Each slide of a measuring machine is pulled by a toothed belt, and this shaft carries the torque from a reducer wheel to the belt's pulley. Measured from the shaft's pulley end, the pulley fills 0 to 30 mm and the wheel 84 to 106 mm, both with 12 mm bores and 4 mm keyways; two ball bearings of 17 mm bore and 12 mm width, with inner rings 24.4 mm outside, sit at 33 to 45 and 68 to 80 mm. The belt pulls sideways with up to 950 N at 15 mm, torque reverses and peaks at 7.6 N m, and 60 shafts are needed a year for clean rooms at 20 °C.

The worst section is where the 12 mm end meets the first bearing seat, 15 mm from the belt's middle. There 950 N gives 14.3 N m, and 32M/πd³ is about 85 MPa, reversed at every turn. The peak torque of 7.6 N m adds 23 MPa of shear, which makes about 93 MPa together. 42CrMo4 bears that with room for the notch of the step.

The shaft is turned from bar, then the keyways are milled. Its ends are 11.97 mm, a slip fit in the bores. The bearing seats are 17.01 mm, so the inner rings press on. Between them a collar of 21 mm, 23 mm long, sets the bearings apart and stays below the rings' 24.4 mm.

Each keyway is 18 mm long and starts 2 mm from its end. The pulley's therefore stops 10 mm short of the loaded step. The outer edges of the ends and seats have 0.5 mm chamfers to lead the parts on.

CAD program (CadQuery, mm):

```python
"""Drive shaft along z: the pulley's end is at z = -83, the wheel's at z = 23.

The belt's 950 N and the pull on the reducer wheel put 1700 N on the bearing nearer the pulley, a 6203, which lasts 28000 h at a mean of 120 rpm.
"""

import cadquery as cq

HOUSING_H = 50
SHOULDER = 3
BIG_BEARING = (17, 40, 12, 24.4)
SHAFT_D, SHAFT_Z0, SHAFT_Z1, SHAFT_COLLAR, SLIP, TIGHT = 12, -83, 23, 21, 0.03, 0.01
PULLEY_Z, WHEEL_Z = -HOUSING_H - 3, 1  # the shaft's shoulders
FEATHER_W = 4
FEATHER_L = 18
FEATHER_FLOOR = 3.5
CHAMFER = 0.5

COLLAR_Z0, COLLAR_Z1 = BIG_BEARING[2] - HOUSING_H, -SHOULDER - BIG_BEARING[2]
END_R = (SHAFT_D - SLIP) / 2
SEAT_R = (BIG_BEARING[0] + TIGHT) / 2
COLLAR_R = SHAFT_COLLAR / 2
FEATHERS = [(0, z + s * (FEATHER_L / 2 + 2)) for z, s in ((SHAFT_Z0, 1), (SHAFT_Z1, -1))]

shaft = (
    cq.Workplane("XZ")
    .polyline([
        (0, SHAFT_Z0),
        (END_R - CHAMFER, SHAFT_Z0),
        (END_R, SHAFT_Z0 + CHAMFER),
        (END_R, PULLEY_Z),
        (SEAT_R - CHAMFER, PULLEY_Z),
        (SEAT_R, PULLEY_Z + CHAMFER),
        (SEAT_R, COLLAR_Z0),
        (COLLAR_R, COLLAR_Z0),
        (COLLAR_R, COLLAR_Z1),
        (SEAT_R, COLLAR_Z1),
        (SEAT_R, WHEEL_Z - CHAMFER),
        (SEAT_R - CHAMFER, WHEEL_Z),
        (END_R, WHEEL_Z),
        (END_R, SHAFT_Z1 - CHAMFER),
        (END_R - CHAMFER, SHAFT_Z1),
        (0, SHAFT_Z1),
    ])
    .close()
    .revolve(360, (0, 0, 0), (0, 1, 0))
)

keyways = (
    cq.Workplane("XZ", origin=(0, FEATHER_FLOOR, 0))
    .pushPoints(FEATHERS)
    .slot2D(FEATHER_L, FEATHER_W, 90)
    .extrude(-FEATHER_W)
)

result = shaft.cut(keyways)
```
